We need the outer cover of a hoist's battery and control box. Datum: centre of the box's mast-side face; x up the mast, z outward.

It closes on a rim 470 × 96 with 16 mm corners at z = 6. That rim has a sponge strip in a groove, 1.2 to 3.4 in from the edge. Hollow posts with 2.9 × 9.5 screws meet the cover at y = ±32: x = -213 (z 46), -50 (z 73) and 218 (z 70). Two batteries, centred at x = 16 and 143, reach z = 62, with wires above; low circuit boards fill the lower half.

It carries a 16 mm stop switch on the right side at x = -68; two M12 sockets and an 8 mm charging jack in the lower end; an 8 mm lowering button that nobody can lean on; two 4 mm lamps over x = -190; and an air inlet. Splash-proof, flame-retardant, 3,000 a year.

This is an injection moulding in flame-retardant PC-ABS, 2.5 thick, with 1.5 degrees of draft. The crown follows a 1,200 mm radius. It peaks at z = 91 over the batteries and drops to about 52 at the lower end, where only boards and sockets lie.

A tongue round the rim presses 1 mm into the sponge strip. The screws come from behind, so the outside shows none. Short bosses hang from the crown to meet the posts, with 2.3 mm pilot holes 9 deep. Thin ribs reach down to steady the batteries' outer ends.

The lowering button sits on the floor of an 18 mm round well, about 8 deep, so it stays below the surface. The lamps share a second well. The stop switch has a shallow flat seat in the side.

That seat and the three sockets' holes are the only features across the mould's opening, so two slides are enough. Three slots in the crown let air in, with a membrane behind them.

CAD program (CadQuery, mm):

```python
"""Case lid."""

import math
import cadquery as cq


def tan(angle):
    return math.tan(math.radians(angle))


SPLIT, WALL, SEAM, DRAFT, ROOT_R = 6, 2.5, 0.6, 1.5, 0.8
GROOVE = (1.2, 3.4)
SQUEEZE = 1
PILOT = 2.3
SCREW_BOSS = 6
CASE_L, CASE_W, CASE_R = CASE_PLAN = 470, 96, 16
CROWN_X, CROWN_Z, CROWN_R, LID_EDGE, CREASE = 70, 91, 1200, 12, 24
CASE_SCREWS = [(x, y) for x in (-213, -50, 218) for y in (-32, 32)]
STOP_X, STOP_Z, RECESS, PORT_Z, PORT_Y = -68, 39, 0.6, 27, 22
SOCKET_D = 12
BUTTON_X, BUTTON_Z, LAMP_X, LAMP_Z, LAMP_Y, PIPE_D = -60, 76, -190, 57, 4, 4  # on the floors of two wells in the lid
LOW_VENT = -10
BATTERY, BATTERY_X, BATTERY_Z = (99, 79, 56), (16, 143), 6  # 12 V 2.9 Ah blocks, both with tabs and valves up
BATTERY_TOP = BATTERY_Z + BATTERY[2]
X, Y = cq.Vector(1, 0, 0), cq.Vector(0, 1, 0)
SIDES = (-1, 1)
FLANK = cq.Location((0, -CASE_W / 2, SPLIT), (1, 0, 0), 90 - DRAFT) * cq.Location((0, -SPLIT, -RECESS))
STOP = FLANK * cq.Location((STOP_X, STOP_Z, 0))
PORTS = [
    cq.Location((-CASE_L / 2, y, SPLIT), (0, 1, 0), DRAFT - 90) * cq.Location((PORT_Z - SPLIT, 0, 0))
    for y in (-PORT_Y, PORT_Y, 0)
]
VENT_X = CROWN_X + (CROWN_R - WALL - 0.05) * math.sin(math.radians(LOW_VENT))


def rounded_block(length, width, corner, low, height, taper=0):
    outline = cq.Sketch().rect(length, width).vertices().fillet(corner)
    return cq.Workplane("XY", origin=(0, 0, low)).placeSketch(outline).extrude(height, taper=taper)


def band(length, width, corner, insets, low, high):
    """A ring along a rim, between two insets and two heights."""
    outer, inner = [
        rounded_block(length - 2 * inset, width - 2 * inset, corner - inset, low, high - low) for inset in insets
    ]
    return outer.cut(inner)


def tongue(plan):
    return band(*plan, (GROOVE[0] + 0.2, WALL), SPLIT - SQUEEZE, SPLIT + SEAM)


def post(x, y, root, tip, d, draft=1.0):
    """A drafted boss or core pin, d across at its tip."""
    height = abs(tip - root)
    return cq.Solid.makeCone(
        d / 2 + height * tan(draft), d / 2, height, cq.Vector(x, y, root), cq.Vector(0, 0, tip - root)
    )


def roots(piece, *spot):
    """The edges where posts and ribs stand on the floor nearest that spot."""
    point = cq.Vertex.makeVertex(*spot)
    floor = min(piece.faces().vals(), key=lambda face: face.distance(point))
    return [edge for wire in floor.innerWires() for edge in wire.Edges()]


def well_top(x):
    """The screw wells of the back meet the lid's short bosses here."""
    return round(CROWN_Z - (x - CROWN_X) ** 2 / (2 * CROWN_R)) - 12


def vent_slots(x):
    """Air goes in low in the lid, through slots that a membrane covers."""
    return cq.Workplane("XY").center(x, 0).rarray(4, 1, 3, 1).slot2D(10, 2, 90).extrude(CROWN_Z)


def lid_body(inset=0):
    crown = (
        cq.Workplane("XZ", origin=(CROWN_X, 100, CROWN_Z - CROWN_R))
        .circle(CROWN_R - inset)
        .extrude(200)
    )
    return (
        rounded_block(CASE_L - 2 * inset, CASE_W - 2 * inset, CASE_R - inset, SPLIT, CROWN_Z, DRAFT)
        .intersect(crown)
        .faces(">Z")
        .edges()
        .fillet(LID_EDGE - inset)
    )


def lid_wells(grow=0):
    """The lowering button lies deep in one, where nobody leans on it, and the charger's two lamps in the other."""
    return [post(x, 0, CROWN_Z, floor - grow, 18 + 2 * grow) for x, floor in ((BUTTON_X, BUTTON_Z), (LAMP_X, LAMP_Z))]


def lid_ports():
    """The stop switch's hole in the side; the motor's, the handset's and the charging socket's in the lower end."""
    holes = zip([STOP, *PORTS], (16.3, SOCKET_D + 0.3, SOCKET_D + 0.3, 8.3), (-Y, -X, -X, -X))
    return [cq.Solid.makeCylinder(d / 2, 60, cq.Vector(*at.toTuple()[0]) - way * 4, way) for at, d, way in holes]


def stop_dish():
    outline = cq.Workplane(cq.Plane(STOP)).ellipse(39, 19).val()
    return cq.Solid.extrudeLinear(outline, [], Y * -56)


def flank_steps():
    """Each flank steps in along a line that follows the crown."""
    below = (
        cq.Workplane(cq.Plane(FLANK))
        .center(CROWN_X, CROWN_Z - CROWN_R)
        .circle(CROWN_R - CREASE)
        .extrude(2 * RECESS)
    )
    step = (
        cq.Workplane(cq.Plane(FLANK))
        .center(0, CROWN_Z / 2)
        .rect(CASE_L, CROWN_Z)
        .extrude(2 * RECESS)
        .cut(below)
    )
    return step.mirror("XZ", union=True)


def battery_rib(x):
    spread = 2 * 30 * tan(0.6)
    return (
        cq.Workplane("XY", origin=(x, 0, BATTERY_TOP))
        .rect(1.2, 24)
        .workplane(offset=30)
        .rect(1.2 + spread, 24 + spread)
        .loft()
    )


room = lid_body(WALL)
for core in [post(x, y, CROWN_Z, well_top(x), SCREW_BOSS) for x, y in CASE_SCREWS] + lid_wells(WALL):
    room = room.cut(core)
for x, side in zip(BATTERY_X, SIDES):  # ribs that steady the batteries' outer ends
    for shift in (-10, 10):
        room = room.cut(battery_rib(x + side * 30 + shift))

piece = lid_body().cut(room)
piece = piece.newObject(roots(piece, CROWN_X, 0, CROWN_Z - WALL)).fillet(ROOT_R)
piece = piece.cut(cq.Workplane("XY").box(2 * CASE_L, 2 * CASE_W, SPLIT + SEAM, centered=(True, True, False)))
piece = piece.union(tongue(CASE_PLAN))
for tool in [*lid_ports(), *lid_wells(), stop_dish(), flank_steps(), vent_slots(VENT_X)]:
    piece = piece.cut(tool)
for x, y in CASE_SCREWS:
    piece = piece.cut(cq.Solid.makeCylinder(PILOT / 2, 9, cq.Vector(x, y, well_top(x))))
piece = piece.cut(cq.Workplane("XY").center(BUTTON_X, 0).circle(4.15).extrude(CROWN_Z))
piece = piece.cut(
    cq.Workplane("XY")
    .pushPoints([(LAMP_X, side * LAMP_Y) for side in SIDES])
    .circle(PIPE_D / 2 + 0.05)
    .extrude(CROWN_Z)
)

result = piece
```
